The roof of a quadcopter's body closes it over four arm clamps, 60 mm out on the diagonals, each with M3 threads on 21 × 16 mm (21 along the arm) and a central lock screw, head 5.7 mm, that must come out upward. From the middle, y toward the tail, it also meets M3 standoffs at (±10.5, -134.3), (±20.3, -115.2) and (±20.3, 97.7), camera cheeks at (±12.8, 82.4) with tabs 2.5 × 7.6 mm, 2.4 deep, and an SMA socket near the nose with M2 flange screws 13.6 mm apart; a key must reach leg screws below at (±13.7, ±54.6), (±17.1, 64.7) and (±17.1, -62.3). A battery under a 20 mm strap presses with up to 93 N, its lead goes down at the tail, each clamp pushes inward with 280 N, and propellers sweep 190.5 mm about (±205, ±205). We need 2,000 a year for outdoor use.

The clamps push in the plane of the sheet, and the battery presses across it. I route the plate from 2.5 mm phenolic laminate: light, cheap to cut, and no screen for the antenna. Aluminium would weigh nearly twice as much.

Over each clamp a 9 mm hole passes the lock screw's head, so an arm can be freed with this plate in place. Eight 6 mm holes admit the key to the leg screws.

The strap runs through two slots of 24.5 × 4 mm, 33.6 mm from the centre line, wide enough for the webbing to lie flat. At the tail, the outline turns in to a notch whose inner end is 22.6 mm wide, and the battery's lead drops through it. The socket gets a 6.5 mm hole at the nose.

The remaining windows lighten the middle and nose. All inside corners are rounded for the cutter, and the cheek slots have corner reliefs so that the square tabs enter.

The part in CadQuery (millimetres):

```python
"""Top plate."""

import cadquery as cq

ARM_ANGLES = (315, 45, 135, 225)
PLATE_T = 2.5
M3_CLEAR, M3_FREE = 3.2, 3.4  # the free fit takes up a moulding's scatter
M2_CLEAR = 2.2
CLAMP_R = 60  # its middle, and the arm's lock screw, from the middle of the frame
CLAMP_SCREWS = (21, 16)
FORK_POST = (10.5, -134.3)
STANDOFFS = [(side * x, y) for x, y in (FORK_POST, (20.3, -115.2), (20.3, 97.7)) for side in (1, -1)]
CAMERA_W, CAMERA_SPACER, CAMERA_PLAY = 19, 2, 0.1
CHEEK_X = (CAMERA_W + CAMERA_PLAY + PLATE_T) / 2 + CAMERA_SPACER
TAB_Y = 82.4
TAB_L = 7.6
TAB_SLOT_L, TAB_SLOT_W = TAB_L + 0.05, PLATE_T + 0.05
DOG_BONE_D, DOG_BONE_IN = 1.2, 0.35  # clears the slot's corners for the tab's
NOSE_Y, HORN_Y, NOSE_HALF = -137.8, -142.5, 26
WAIST_HALF, LOBE_ROOT, LOBE_SIDE, LOBE_TIP, LOBE_END = 50.4, 29.5, 40, 45.4, 61.2
TAIL_HALF, TAIL_Y, EAR_Y, EAR_X = 27.4, 97, 103.4, 14.3
PLATE_SIDE = [
    (11.2, NOSE_Y, 1.3), (14, HORN_Y, 1.5), (17.8, HORN_Y, 1.5), (NOSE_HALF, -112.5, 10), (NOSE_HALF, -LOBE_END, 2.5),
    (LOBE_TIP, -LOBE_END, 2), (LOBE_END, -LOBE_TIP, 2), (LOBE_END, -LOBE_SIDE, 2), (WAIST_HALF, -LOBE_ROOT, 2),
    (WAIST_HALF, LOBE_ROOT, 2), (LOBE_END, LOBE_SIDE, 2), (LOBE_END, LOBE_TIP, 2), (LOBE_TIP, LOBE_END, 2),
    (TAIL_HALF, LOBE_END, 2.5), (TAIL_HALF, 100, 2), (23.8, EAR_Y, 2), (16.5, EAR_Y, 2), (EAR_X, 100, 2)]
TOP_TAIL = [
    (EAR_X, 92.2, 1.3), (11.4, 92.2, 1.3), (11.4, TAIL_Y, 1), (6, TAIL_Y, 2), (3.5, 94.5, 2),
    (3.5, 76, 2), (6, 73.4, 2), (11.3, 73.4, 1.3), (11.3, 62, 1.3)]
WINDOW_CORNER = 1.5
LOCK_ACCESS_D = 9
STRAP_X, STRAP_SLOT = 33.6, (4, 24.5)  # for 20 mm battery straps
HEX_X = 15.8
HEX_WINDOW = [(0, -11.8, 3), (5.2, -8, 2), (5.2, 8, 2), (0, 11.8, 3)]
ARROW_WINDOW = [(0, 10.5, 1.5), (10.3, 19.8, 1.5), (10.3, 27, 1.5)]
NOSE_SLOT_AT, NOSE_SLOT = (13.2, -80.5), (10, 19)
NOSE_WINDOW = [(18.3, -110, 1.5), (13.4, -95, 1.5)]
SMA_D = 6.5  # SMA bulkhead socket, 1/4-36
SMA_Y, SMA_FLANGE = -125.3, 13.6
LEG_HOLES = [(side * x, y) for x, y in ((13.7, 54.6), (13.7, -54.6), (17.1, 64.7), (17.1, -62.3)) for side in (1, -1)]
LEG_ACCESS_D = 6


def outline(corners):
    """A plate through corners (x, y, radius), each rounded by its radius."""
    body = cq.Workplane("XY").polyline([c[:2] for c in corners]).close().extrude(PLATE_T)
    for x, y, radius in corners:
        body = body.edges(cq.selectors.NearestToPointSelector((x, y, PLATE_T / 2))).fillet(radius)
    return body


def both_sides(half):
    """The corners of a half outline, and their mirror images in the y axis."""
    return half + [(-x, y, r) for x, y, r in reversed(half) if x]


def rounded_slots(places, size):
    return (
        cq.Workplane("XY").pushPoints(places).rect(*size).extrude(PLATE_T)
        .edges("|Z").fillet(WINDOW_CORNER)
    )


def arm_places(x, y=0):
    """The point (x, y) of an arm's own frame, on each of the arms."""
    return [
        (cq.Location((0, 0, 0), (0, 0, 1), angle) * cq.Location((x, y, 0))).toTuple()[0][:2]
        for angle in ARM_ANGLES
    ]


CLAMP_HOLES = [(sx * CLAMP_SCREWS[0] / 2, sy * CLAMP_SCREWS[1] / 2) for sx in (1, -1) for sy in (1, -1)]
CLAMP_PLACES = [place for x, y in CLAMP_HOLES for place in arm_places(CLAMP_R + x, y)]


def plate_blank(tail):
    """The outline, closed by the given half tail, less the screw holes and the slots for the camera cheeks."""
    cheeks = [(CHEEK_X, TAB_Y), (-CHEEK_X, TAB_Y)]
    dog_bones = [
        (x + sx * (TAB_SLOT_W / 2 - DOG_BONE_IN), y + sy * (TAB_SLOT_L / 2 - DOG_BONE_IN))
        for x, y in cheeks for sx in (1, -1) for sy in (1, -1)
    ]
    return (
        outline(both_sides(PLATE_SIDE + tail))
        .copyWorkplane(cq.Workplane("XY", origin=(0, 0, PLATE_T)))
        .pushPoints(CLAMP_PLACES).hole(M3_FREE)
        .pushPoints(STANDOFFS).hole(M3_CLEAR)
        .pushPoints(cheeks).rect(TAB_SLOT_W, TAB_SLOT_L).cutThruAll()
        .pushPoints(dog_bones).hole(DOG_BONE_D)
    )


blank = plate_blank(TOP_TAIL)
hexagon, arrow, trapezium = (outline(both_sides(half)) for half in (HEX_WINDOW, ARROW_WINDOW, NOSE_WINDOW))
nose_x, nose_y = NOSE_SLOT_AT
plate = (
    blank
    .cut(rounded_slots([(STRAP_X, 0), (-STRAP_X, 0)], STRAP_SLOT))
    .cut(hexagon.translate((HEX_X, 0, 0)))
    .cut(hexagon.translate((-HEX_X, 0, 0)))
    .cut(arrow)
    .cut(arrow.rotate((0, 0, 0), (0, 0, 1), 180))
    .cut(rounded_slots([(nose_x, nose_y), (-nose_x, nose_y)], NOSE_SLOT))
    .cut(trapezium)
    .copyWorkplane(cq.Workplane("XY", origin=(0, 0, PLATE_T)))
    .pushPoints(arm_places(CLAMP_R)).hole(LOCK_ACCESS_D)
    .pushPoints(LEG_HOLES).hole(LEG_ACCESS_D)
    .pushPoints([(0, SMA_Y)]).hole(SMA_D)
    .pushPoints([(SMA_FLANGE / 2, SMA_Y), (-SMA_FLANGE / 2, SMA_Y)]).hole(M2_CLEAR)
)

result = plate
```
